At the front of each track a wheel turns on a fixed axle between two of these plates, which slide together to tension the track. With the axle's centre as datum, a crosspiece 76 mm high stands 126 mm behind it, and each plate joins that squarely. The axle's 20 mm end face bears on the plate's inner side, and an M10 screw with a 30 mm washer holds it from outside. The track wraps round at 105 mm radius. One plate takes 0.75 kN rearward from track tension and 1.1 kN upward when the nose lands on a stump. Mud packs in beside the wheel and has to be raked out. We use 800 a year.

The load lies in the plate's own plane, so a flat laser-cut piece does the job. It is 6 mm S235, welded to the crosspiece.

The plate is 76 mm high to match the crosspiece, which gives the weld its full length. It ends in a 38 mm radius round the axle, well inside the track's 105 mm and wide enough to seat the 30 mm washer. The hole is 11 mm for the M10 screw.

At the weld the stump load makes 1.1 kN × 126 mm = 139 N m. Over 6 × 76² / 6 = 5,780 mm³ that is 24 MPa. This leaves room for a 70 × 34 mm slot through which mud can be raked out. The strips above and below it are 21 mm high. There 95 N m / 5,260 mm³ plus 0.55 kN × 18 mm / 441 mm³ makes 41 MPa.

CAD program (FreeCAD, mm):

```python
"""Fork plate."""

import FreeCAD as App
import Part
from FreeCAD import Vector

clear = {3: 3.4, 4: 4.5, 5: 5.5, 6: 6.6, 8: 9, 10: 11, 12: 13.5, 16: 17}  # clearance holes
idler_y = -596
fork_window = (70, 34)
fork_t = 6
fork_r = 38
yoke_y = -470


def slot(length, width, x, z, height):
    """A slot along x, centred on x, of the given overall length."""
    r = width / 2
    x0 = x - length / 2 + r
    x1 = x + length / 2 - r
    wire = Part.Wire([
        Part.LineSegment(Vector(x0, -r, z), Vector(x1, -r, z)).toShape(),
        Part.Arc(Vector(x1, -r, z), Vector(x1 + r, 0, z), Vector(x1, r, z)).toShape(),
        Part.LineSegment(Vector(x1, r, z), Vector(x0, r, z)).toShape(),
        Part.Arc(Vector(x0, r, z), Vector(x0 - r, 0, z), Vector(x0, -r, z)).toShape(),
    ])
    return Part.Face(wire).extrude(Vector(0, 0, height))


def make_fork_plate():
    """The idler's axle is at its origin."""
    back = yoke_y - idler_y
    z = -fork_t / 2
    outline = Part.Wire([
        Part.LineSegment(Vector(0, -fork_r, z), Vector(back, -fork_r, z)).toShape(),
        Part.LineSegment(Vector(back, -fork_r, z), Vector(back, fork_r, z)).toShape(),
        Part.LineSegment(Vector(back, fork_r, z), Vector(0, fork_r, z)).toShape(),
        Part.Arc(Vector(0, fork_r, z), Vector(-fork_r, 0, z), Vector(0, -fork_r, z)).toShape(),
    ])
    plate = Part.Face(outline).extrude(Vector(0, 0, fork_t))
    plate = plate.cut(Part.makeCylinder(clear[10] / 2, fork_t + 2, Vector(0, 0, z - 1)))
    return plate.cut(slot(*fork_window, back / 2 + 5, z - 1, fork_t + 2))


result = make_fork_plate()
Part.show(result)
```
